- It carries a power bank under a classroom rover.
- Datum: tray centre, x across, y to the rear.
- It hangs from four posts, 9 mm square, 20 mm long and tapped M3, centred at x ±37, y ±53 under the rover's lower plate.
- Power bank: 140 x 64 x 18 mm, 220 g. It lies lengthwise between the posts, with its rear end at y 57.5.
- A foam pad of 50 x 90 mm, 3 mm thick, sticks the bank to the tray. The bank reaches up to the lower plate and squeezes the foam to 2 mm.
- The tips of the leg screws stand beside the tray at x ±42.4.
- Load: the bank's weight, the push of the squeezed foam, and 35 N along y when a USB plug is pushed in.
- The bank must come out for replacement. 500 a year.

The posts set the height and the foam holds the bank, so the tray can be a plain flat sheet. It is laser-cut from 3 mm acrylic, with four 3.4 mm holes for screws from below. Taking those out frees tray and bank together, and they slide out lengthwise.

At 83 x 115 mm it ends flush with the posts' outer faces, and the leg screws stay 0.9 mm clear on each side. The bank's rear end is flush too, which leaves its socket open. Its front end overhangs by 25 mm.

The weight of 2.2 N over the longer span of 106 mm between the posts gives 58 N mm, or 0.5 MPa in a sheet 83 mm wide. The foam presses harder. Squeezed by 1 mm, it can bow the sheet by about that much before it goes slack, mostly along the 106 mm. That means 6 x 3200 MPa x 3 mm x 1 mm / (106 mm)², or about 5 MPa, half of the 10 MPa or so that acrylic bears for years. The plug's 35 N spreads over 4500 mm² of foam, or 0.008 MPa.

CAD program (CadQuery, mm):

```python
"""Battery tray."""

import cadquery as cq

M3_HOLE = 3.4
THIN = 3
POST_W = 9
POST_X = 37
POST_YS = (-4.5, 101.5)
TRAY_Y = sum(POST_YS) / 2
SIDES = (1, -1)
POSTS = [(s * POST_X, y) for y in POST_YS for s in SIDES]

tray = (
    cq.Workplane("XY")
    .rect(2 * POST_X + POST_W, POST_YS[1] - POST_YS[0] + POST_W)
    .extrude(THIN)
    .edges("|Z")
    .fillet(1)
    .faces(">Z")
    .workplane(origin=(0, 0, THIN))
    .pushPoints([(x, y - TRAY_Y) for x, y in POSTS])
    .hole(M3_HOLE)
)

result = tray
```
